- A link for a small robot arm, used in three places: once to push the forearm, twice to keep the hand level.
- Each place is a parallelogram whose long side is 80 mm between pivots.
- First end: an M3 screw turns in the neighbour and must be held by the rod.
- Second end: the neighbour holds the M3 screw, and the rod turns on it.
- Worst load: 12 N, push or pull, when the forearm's servo stalls.
- In the tightest place the rod moves in a gap 3.4 mm wide.
- Play at the pivots tilts the hand, so it counts.
- 3,000 a year, three for each arm.

All three places have the same length, load direction and screw arrangement, so one shape serves them all, and a pupil can't mix them up.

The 12 N push decides between thin and thick. A strip 8 mm wide and 3 mm thick buckles sideways at π² x 3,000 x 18 / 80² = 83 N, seven times the load. It also fits the 3.4 mm gap with 0.2 mm on each side. Across the pivot hole the stress is 12 / (4.85 x 3) = 0.8 MPa.

The material is acrylic sheet, laser-cut with fully round ends. The first hole is tapped M3 and holds its screw. The second is drilled to 3.15 mm after cutting, because a laser-cut hole is slightly tapered and this one sets the play.

The model, in CadQuery:

```python
"""Rod."""

import cadquery as cq

T = 3  # black extruded acrylic
PIVOT = 3.15
TAPPED = 3
ARM = 80  # upper arm, forearm and the three rods
ROD_R = 4

result = (
    cq.Workplane("XY")
    .center(ARM / 2, 0)
    .slot2D(ARM + 2 * ROD_R, 2 * ROD_R)
    .pushPoints([(-ARM / 2, 0)])
    .circle(TAPPED / 2)
    .pushPoints([(ARM / 2, 0)])
    .circle(PIVOT / 2)
    .extrude(T)
)
```
